We need 100,000 cams a year, two for each rotary isolator. The cam pushes contacts open at OFF and lets springs close them at ON. One design serves a layer with two followers, opposite each other, and a layer with one.

Distances are from the shaft axis. Each follower has a round nose of 2 mm radius. At OFF the nose must be held at 11 mm, which opens the contacts 3.5 mm. They touch when it reaches 7.5 mm, and that must happen before 50 degrees from OFF. At ON leave the nose another 1 mm for wear. At the release, 25 degrees back from OFF, keep at least 2.75 mm of gap.

The shaft is 6 mm square with one corner cut off 2.6 mm from the axis. At OFF that corner is already 5 degrees past the followers' line, toward ON. The chamber is 11 mm high and 22.9 mm across, with a 9.2 mm hole in its floor.

A hand can apply 2.5 N m to break a light weld. Arcs burn nearby.

Two opposite lobes work both followers at once, and the same cam serves the single one. It is moulded in flame-retardant polyamide, which slides well on the followers.

The lobes reach 11 mm and the hub 6.5 mm. That fall of 4.5 mm is 3.5 mm to close the contacts and 1 mm for wear.

Each lobe's corners are rounded to 4.5 mm, so the nose rolls off without a step. At OFF it sits 5 degrees from the lobe's middle and loses almost nothing. At the release it is 20 degrees away on the other side, 17.5 past the start of the rounding. It drops 13 x (1 - cos 17.5°) = 0.6 mm, which leaves 2.9 mm of gap. The flanks let new contacts touch at about 43 degrees.

The track is only 3.5 mm thick, which keeps the lobes from being heavy lumps. The hub is 10.6 mm long: it spreads the torque along the shaft and holds the track at mid-height with 0.2 mm of play at each end. The bore copies the shaft's missing corner, so the cam fits one way.

The model, in build123d:

```python
"""Cam."""

from math import cos, radians, sin
from build123d import *

DRAFT = 0.5
PLAY = 0.2
CUT = Mode.SUBTRACT
FLOOR = 2
CHAMBER_H = 13
SHAFT = 6
KEY_FLAT = 2.6
GAP = 3.5
WEAR = 1
CAM_R = 11
CAM_T = 3.5
CAM_DWELL, CAM_FOOT, CAM_FLANK_R, CAM_EDGE_R = 19, 57, 20, 4.5  # each flank runs between these angles from its lobe's middle
CAM_HUB = 2 * (CAM_R - GAP - WEAR)
ROOM_H = CHAMBER_H - FLOOR


def drafted(z0, z1, size, at=((0, 0),), taper=DRAFT, mode=Mode.ADD):
    """Extrudes a circle (d), a rounded rectangle (l, w, r) or a sketch from z0 to z1, narrowing on its way."""
    with BuildPart() as prism:
        with BuildSketch(Plane.XY.offset(z0)):
            if isinstance(size, Sketch):
                add(size)
            elif isinstance(size, tuple):
                RectangleRounded(*size)
            else:
                Circle(size / 2)
        extrude(amount=z1 - z0)
        if taper:
            draft(prism.faces().filter_by(Plane.XY, reverse=True), Plane((0, 0, z0), z_dir=(0, 0, z1 - z0)), taper)
    with Locations(*at):
        add(prism.part, mode=mode)


def bore(z0, z1, size, at=((0, 0),)):
    """Cuts a hole or window with no draft."""
    drafted(z0, z1, size, at, 0, CUT)


def polar(radius, angle):
    return radius * cos(radians(angle)), radius * sin(radians(angle))


def shaft_section(play=0):
    """A square less one corner: the cam goes on one way only."""
    with BuildSketch() as square:
        Rectangle(SHAFT + play, SHAFT + play, rotation=45)
        with Locations((0, -KEY_FLAT - play / 2)):
            Rectangle(SHAFT, SHAFT, align=(Align.CENTER, Align.MAX), mode=CUT)
    return square.sketch


with BuildSketch() as outline:
    with BuildLine():
        CenterArc((0, 0), CAM_HUB / 2, CAM_FOOT - 90, 180 - 2 * CAM_FOOT)
        RadiusArc(polar(CAM_R, 90 - CAM_DWELL), polar(CAM_HUB / 2, 90 - CAM_FOOT), CAM_FLANK_R)
        RadiusArc(polar(CAM_HUB / 2, CAM_FOOT - 90), polar(CAM_R, CAM_DWELL - 90), CAM_FLANK_R)
        mirror(about=Plane.YZ)
        for lobe in (90, 270):
            CenterArc((0, 0), CAM_R, lobe - CAM_DWELL, 2 * CAM_DWELL)
    make_face()
    fillet(outline.vertices().sort_by_distance((0, 0))[-4:], CAM_EDGE_R)
with BuildPart() as cam:
    drafted(-CAM_T / 2, CAM_T / 2, outline.sketch)
    for side in (1, -1):
        drafted(0, side * (ROOM_H / 2 - PLAY), CAM_HUB - 0.5)
    bore(-ROOM_H, ROOM_H, shaft_section(0.15))

result = cam.part
```
